Each of three drive lines in a robot's forearm ends in a small gear, which turns one of three wrist gears with 100, 88 and 76 teeth of module 1.25 at centre distances of 73.1, 65.6 and 58.1 mm. The wrist gears' teeth are 12 mm wide. At the 100-tooth gear, a wrist bearing starts 12 mm in front of their rear face, and the small gear must clear it. Peak torque is 17 N m, in both directions. Measured back from the rear face of the wrist gear's teeth, a needle bearing without an inner ring (15 x 23 x 20 mm) lies from 2 to 22 mm, and a ball bearing (12 x 28 x 8 mm) from 44 to 52 mm. A tubular drive shaft starts at 53 mm, with a bore of 11.5 mm, 26 mm deep, and a 4 mm cross hole 12 mm from its end. The gears run in grease. 1,200 a year.

The centre distances and the module fix 17 teeth for all three lines, so one part serves them. Its teeth are 11 mm wide, which leaves 1 mm to the wrist bearing. Gear and shaft are one piece: there is no room for a key inside a root diameter of 18 mm.

At 17 N m the teeth press with 17 / 0.0106 / cos 20° = 1.7 kN. They overhang the needle bearing, which therefore bears about 2.6 kN. The needles run straight on the steel, so that length and the teeth must be hard while the core stays tough. I take 16MnCr5, case hardened there, with ground journals.

The diameters step down from the teeth: 15 mm for the needles, 12 for the ball bearing, and a stem of 11.53 that is shrunk into the shaft. The hob runs out freely over the 15 mm journal. In the stem the peak torque makes 57 MPa. A 4 mm cross hole takes a pin that secures the shrink fit.

The model, in build123d:

```python
"""Wrist pinion."""

import math
from dataclasses import dataclass
from build123d import *

FLOOR = Location()
ALONG_X = Plane.YZ.location
SPUR_MODULE = 1.25
PINION_WIDTH = 11
PINION_TEETH = 17
SPUR_BACKLASH = 0.1
SLEEVE_LENGTH = 50
SLEEVE_GAP = 2
NEEDLE_BEARING, PINION_BEARING = (7.5, 11.5, 20), (6, 14, 8)
PINION_TAIL = 24
SHAFT_PIN = 12


def polar(radius, angle):
    return radius * math.cos(math.radians(angle)), radius * math.sin(math.radians(angle))


def neighbours(items):
    return zip(items[-1:] + items[:-1], items, items[1:] + items[:1])


def chained(arcs):
    """The face inside a ring of arcs (start, middle, end) or corners (point,), joined by straight lines."""
    edges = []
    for _, arc, following in neighbours(arcs):
        if len(arc) == 3:
            edges.append(Edge.make_three_point_arc(*arc))
        if (Vector(arc[-1]) - Vector(following[0])).length > 1e-6:
            edges.append(Edge.make_line(arc[-1], following[0]))
    face = Face(Wire(edges))
    return face if face.normal_at().Z > 0 else -face


def disc(radius):
    return Face(Wire.make_circle(radius))


def chamfered(profile):
    """The plain corners (r, z) of a profile whose corners may name a chamfer: (r, z, chamfer)."""
    points = []
    for before, corner, after in neighbours(profile):
        if len(corner) == 2:
            points.append(tuple(corner))
            continue
        for other in (before, after):
            share = corner[2] / math.dist(corner[:2], other[:2])
            points.append(tuple(corner[k] + (other[k] - corner[k]) * share for k in (0, 1)))
    return points


def half_section(profile):
    """The half section of a round piece, ready to revolve about z."""
    return Face(Wire.make_polygon([(r, 0, z) for r, z in chamfered(profile)]))


def turned(profile, at=FLOOR, mode=Mode.ADD):
    """Revolves a profile about the z of a frame."""
    return revolve(at * half_section(profile), at.z_axis, mode=mode)


def radial(radius, angle, z):
    return Rot(0, 0, angle) * Pos(radius, 0, z) * ALONG_X


@dataclass
class Holes:
    """Like holes. Each place lies on the face, with z out of the metal."""

    places: list
    d: float
    depth: float
    flat: bool = False
    pointed: bool = False
    reamed: bool = False
    sink: float = 0
    tap: int = 0
    tap_depth: float = 0
    pitch: float = 0

    @property
    def drilled(self):
        return round(self.d - (0.2 if self.d <= 13 else 0.5), 1) if self.reamed else round(self.d, 2)


def drill(hole_sets):
    """Cuts holes, with their threads and countersinks, into the piece that is being built."""
    cutters = []
    for holes in hole_sets:
        r = holes.d / 2
        mouth = [(r, 0)]
        if holes.sink:
            mouth = [(r, r - holes.sink / 2), (holes.sink / 2, 0)]
        if holes.tap:
            mouth = [(r, -holes.tap_depth), (holes.tap / 2, -holes.tap_depth), (holes.tap / 2, 0)]
        ledge = [(holes.drilled / 2, -holes.depth)] * (holes.pointed and holes.reamed)
        floor = [(0, -holes.depth - 0.3 * holes.drilled * holes.pointed), *ledge, (r, -holes.depth)]
        profile = floor[:1] + mouth[1:] if holes.tap_depth == holes.depth else floor + mouth
        cutter = Solid.revolve(half_section(profile + [(0, 0)]), 360, Axis.Z)
        cutters += [place * cutter for place in holes.places]
    if cutters:
        add(cutters, clean=False, mode=Mode.SUBTRACT)


PRESSURE = math.radians(20)


def half_tooth(radius, module, teeth, backlash):
    """Half the angle that an involute tooth takes at a radius."""
    pitch = module * teeth / 2
    roll = math.acos(min(pitch * math.cos(PRESSURE) / radius, 1))
    return (math.pi * module / 2 - backlash) / (2 * pitch) + math.tan(PRESSURE) - PRESSURE - math.tan(roll) + roll


def spur_outline(module, teeth, backlash, heights=(-1.25, 1.1)):
    """An involute spur gear or spline, with a tooth on +x. Root and tip lie so many modules above the pitch circle."""
    pitch = module * teeth / 2
    root, tip = (pitch + height * module for height in heights)
    foot = max(root, pitch * math.cos(PRESSURE))
    arcs = []
    for k in range(teeth):
        for hand in (-1, 1):
            points = [polar(r, 360 * k / teeth + hand * math.degrees(half_tooth(r, module, teeth, backlash))) for r in (root, foot, (foot + tip) / 2, tip)]
            flank = [tuple(points[:1])] * (foot > root) + [tuple(points[1:])]
            arcs += flank if hand < 0 else [arc[::-1] for arc in flank[::-1]]
    return chained(arcs)


CROSS_PIN, STEM_D = 4, 11.5


def cross_hole(radius, z):
    """Reamed under size, so that the pin is tight."""
    return Holes([radial(radius, 90, z)], CROSS_PIN - 0.02, 2 * radius + 1, reamed=True)


PINION_END, PINION_TIP = -SLEEVE_GAP - SLEEVE_LENGTH - PINION_TAIL, SPUR_MODULE * (PINION_TEETH / 2 + 1)
PINION_SHOULDER = PINION_BEARING[2] - SLEEVE_GAP - SLEEVE_LENGTH
PINION_RACE, PINION_SEAT, PINION_STEM = NEEDLE_BEARING[0] - 0.005, PINION_BEARING[0] + 0.005, STEM_D / 2 + 0.015
WRIST_PINION_PROFILE = [(0, PINION_END), (PINION_STEM, PINION_END, 0.5), (PINION_STEM, PINION_END + PINION_TAIL - 0.5), (PINION_SEAT, PINION_END + PINION_TAIL - 0.5),
                        (PINION_SEAT, PINION_SHOULDER), (PINION_RACE, PINION_SHOULDER, 0.4), (PINION_RACE, 0), (PINION_TIP, 0, 0.5), (PINION_TIP, PINION_WIDTH, 0.8), (0, PINION_WIDTH)]
WRIST_PINION_HOLES = [cross_hole(PINION_BEARING[0], -SLEEVE_GAP - SLEEVE_LENGTH - 1 - SHAFT_PIN)]
profile = WRIST_PINION_PROFILE
module = SPUR_MODULE
teeth = PINION_TEETH
low = 0
high = PINION_WIDTH
keyway = None
holes = WRIST_PINION_HOLES
backlash = SPUR_BACKLASH

with BuildPart() as gaps:
    extrude(Pos(0, 0, low) * disc(module * (teeth / 2 + 2)), high - low)
    extrude(Pos(0, 0, low) * spur_outline(module, teeth, backlash), high - low, mode=Mode.SUBTRACT)
with BuildPart() as gear:
    turned(profile)
    add(gaps.part, mode=Mode.SUBTRACT)
    if keyway:
        Box(keyway[1], keyway[0], 300, align=(Align.MIN, Align.CENTER, Align.CENTER), mode=Mode.SUBTRACT)
    drill(holes)

result = gear.part
```
